- Runner on which a 70 kg spraying drone lands, in stubble, mud and gravel.
- Two leg fittings hold it, 384 mm apart. Each has a 25.2 mm through bore, is 33 mm wide along the runner, and takes an M4 cross bolt at its middle.
- The runner goes in endways once the legs stand.
- Rubber caps for a 25 mm outside diameter cover the last 28 mm at each end.
- Footing at least 600 mm long, equal fore and aft of the legs.
- Worst load: 520 N upward at one tip, one leg's share of a landing at three times full weight.
- Wet with crop chemicals.
- Yearly need: 600.

It has to slide through both fittings, so it is a straight tube of constant diameter. Stock 25 x 1.5 mm tube in 6061-T6 is sawn, drilled and anodised.

At 646 mm long it reaches 131 mm past each bolt. The overhang is what the tip load bends. From the tip to the fitting's face is 115 mm, so 520 N gives 60 N m. The tube's section modulus is 614 mm³, and the stress is about 97 MPa, well under the alloy's yield of some 240 MPa. A much longer runner would gain footing but load this section harder.

Two 4.5 mm cross holes, 131 mm from each end, take the bolts. They run roughly level, near the neutral axis, so they cost little strength in a landing.

CAD program (CadQuery, mm):

```python
"""Skid, drawn upright: z runs along it from one end, and the bolts' holes run along x, which lies roughly level in use."""

import cadquery as cq

CLEAR = {3: 3.4, 4: 4.5, 5: 5.5, 6: 6.6, 8: 8.4}  # clearance holes
LEG_Y = 192
SKID_D = 25
TUBE_WALL = 1.5
SKID_LENGTH = 646

tube = cq.Workplane("XY").circle(SKID_D / 2).circle(SKID_D / 2 - TUBE_WALL).extrude(SKID_LENGTH)
cross_holes = (
    cq.Workplane("YZ")
    .pushPoints([(0, SKID_LENGTH / 2 - LEG_Y), (0, SKID_LENGTH / 2 + LEG_Y)])
    .circle(CLEAR[4] / 2)
    .extrude(SKID_D, both=True)
)

result = tube.cut(cross_holes)
```
